An idler gear is needed to carry drive from a pinion down to a rack; there is one at each end of a gantry bridge, 48 a year in all. From the gear's axis, the pinion's axis is 82 mm straight above and the rack's pitch line 58 mm straight below. The pinion has 24 teeth of module 2, 20 degrees. Pinion and rack are both 16 mm wide.

The gear turns on a fixed 15 mm axle with two 6902 bearings side by side (28 outside, 7 wide each), put in from one face. It reaches the rack through a slot 20 mm wide.

Each mesh carries 235 N in steady running and 700 N at peak, in both directions. The air is dry and the teeth are lightly greased. Its mass is accelerated with the bridge, so don't carry idle metal.

A pitch radius of 58 mm at module 2 gives 58 teeth. The face is 16 mm wide, to match its partners, and leaves 2 mm each side in the slot.

At peak a tooth bends with 700 / (16 x 2 x 0.42) = 52 MPa. It reverses, because an idler's teeth are pushed on both flanks. Tempered 42CrMo4 takes that easily and can be hobbed without later hardening. At 48 a year a turned and hobbed blank needs no special tooling.

The teeth are 0.1 mm thin at the pitch circle, for backlash.

The bearings' outer rings press into a 27.98 mm seat, 14 deep. A lip with a 24 mm hole stops them, 2 mm thick.

Six 22 mm holes on a 70 mm circle remove nearly 0.3 kg. They leave 9.5 mm of rim under the teeth, 10 mm round the bearings and 13 mm between holes.

The model, in FreeCAD:

```python
"""Wheel."""

import FreeCAD as App
import Part
from FreeCAD import Vector
from math import acos, cos, pi, radians, sin, tan

MODULE = 2
BACKLASH = 0.1
WHEEL_TEETH = 58
GEAR_W = 16
WHEEL_HOLES = (70, 6, 22)  # circle, count, size
BEARING = {"6902": (15, 19.2, 28, 7)}  # bore, inner ring, outside, width
RING_PRESS = 0.02  # of the outer rings in their seats


def seat(z, d, depth, lead=0.5):
    """A bore with a lead-in."""
    bore = Part.makeCylinder(d / 2, depth, Vector(0, 0, z - depth))
    cone = Part.makeCone(d / 2, d / 2 + lead, lead, Vector(0, 0, z - lead))
    return [bore, cone]


def gear(teeth):
    """Involute teeth of 20 degrees, the first on +x."""
    pitch = MODULE * teeth / 2
    base, root, tip = pitch * cos(radians(20)), pitch - 1.25 * MODULE, pitch + MODULE
    involute = lambda r: tan(acos(min(base / r, 1))) - acos(min(base / r, 1))
    half = lambda r: (pi * MODULE / 2 - BACKLASH) / (2 * pitch) + involute(pitch) - involute(r)
    polar = lambda r, a: Vector(r * cos(a), r * sin(a), 0)
    foot, spread = root + 0.3 * MODULE, 0.22 * MODULE / root
    edges = []
    for a in (2 * pi * k / teeth for k in range(teeth)):
        start = polar(root, a - half(foot) - spread)
        end = polar(root, a + half(foot) + spread)
        following = polar(root, a + 2 * pi / teeth - half(foot) - spread)
        rising = [polar(r, a - half(r)) for r in (foot, pitch, tip)]
        falling = [polar(r, a + half(r)) for r in (tip, pitch, foot)]
        edges.append(Part.LineSegment(start, rising[0]).toShape())
        edges.append(Part.Arc(*rising).toShape())
        edges.append(Part.Arc(rising[-1], polar(tip, a), falling[0]).toShape())
        edges.append(Part.Arc(*falling).toShape())
        edges.append(Part.LineSegment(falling[-1], end).toShape())
        edges.append(Part.LineSegment(end, following).toShape())
    return Part.Face(Part.Wire(edges))


def make_wheel():
    _, _, outside, width = BEARING["6902"]
    wheel = gear(WHEEL_TEETH).extrude(Vector(0, 0, GEAR_W))
    for tool in seat(GEAR_W, outside - RING_PRESS, 2 * width):
        wheel = wheel.cut(tool)
    wheel = wheel.cut(Part.makeCylinder((outside - 4) / 2, GEAR_W))
    circle, count, size = WHEEL_HOLES
    for k in range(count):
        a = 2 * pi * k / count
        spot = Vector(circle / 2 * cos(a), circle / 2 * sin(a), -1)
        wheel = wheel.cut(Part.makeCylinder(size / 2, GEAR_W + 2, spot))
    return wheel


result = make_wheel()
Part.show(result)
```
